- A fixed stub on which the lower end of a long pinion turns, in a small robot's wheel drive.
- Heights are from the top of the plastic guard that holds it.
- Guard: 4 mm thick, with a reamed 6 mm hole right through.
- Bearing: bore 6.35, width 3.175, from 0.6 to 3.8 above the guard; inner ring 7.6 across. It is fixed in the pinion.
- The pinion may lean by about 1°, because the guard can sit 0.45 mm off the motor's line.
- 31 N sideways at peak torque, in any direction.
- It must not work its way out, up or down, with the module upright or turned over for service. The guard, with this piece in it, is fitted to the bearing blind.
- 40 a year, for dry, dusty rooms.

A leaning bearing would bind on a plain cylinder. The journal is therefore crowned: 6.33 mm across on a land 1 mm long, falling away by 0.1 mm in radius toward both ends. With 0.02 mm of play over that land, the bearing can lean by 1.1°.

The shank is 6.06 mm, a press fit in the 6 mm hole, and uses the guard's full 4 mm. The side load bends it by only 31 x 2.2 = 68 N mm, or 3 MPa, so aluminium is ample. The plastic round it sees about 9 MPa at the edge.

A collar, 7.4 across and 0.5 thick, rests on the guard and stops the pin from sinking. The bearing's inner ring sits 0.1 mm above it, so the pin cannot climb out either. A chamfer at the top guides the bearing on.

The pin is turned from bar in one chucking, journal first, which keeps the diameters in line. A parting tool turns the shank behind the collar, then cuts the pin off.

The part in CadQuery (millimetres):

```python
"""Steady pin. Its shank is pressed into the guard, and the collar shuts it in under the bottom pinion's bearing; z = 0 is the guard's top."""

import cadquery as cq

AXLE_D = 6.35
STEADY_HOLE, STEADY_PRESS, STEADY_JOURNAL_L, STEADY_CHAMFER = 6, 0.06, 3.3, 0.3  # the pin under the bottom pinion
COLLAR_D, COLLAR_T = 7.4, 0.5
CROWN_D, CROWN_LAND, CROWN_DROP = AXLE_D - 0.02, 1, 0.1  # the journal is crowned, so that its bearing can lean by 1.1 degrees
GUARD_T = 4


def turned(profile):
    """A solid of revolution about Z, from (radius, height) corners."""
    return cq.Workplane("XZ").polyline(profile).close().revolve(360, (0, 0), (0, 1))


shank, journal, top, c = (STEADY_HOLE + STEADY_PRESS) / 2, CROWN_D / 2, COLLAR_T + STEADY_JOURNAL_L, STEADY_CHAMFER
middle, end = COLLAR_T + STEADY_JOURNAL_L / 2, journal - CROWN_DROP

result = turned([(0, -GUARD_T), (shank - c, -GUARD_T), (shank, c - GUARD_T), (shank, 0), (COLLAR_D / 2, 0), (COLLAR_D / 2, COLLAR_T), (end, COLLAR_T),
               (journal, middle - CROWN_LAND / 2), (journal, middle + CROWN_LAND / 2), (end, top - c), (end - c, top), (0, top)])
```
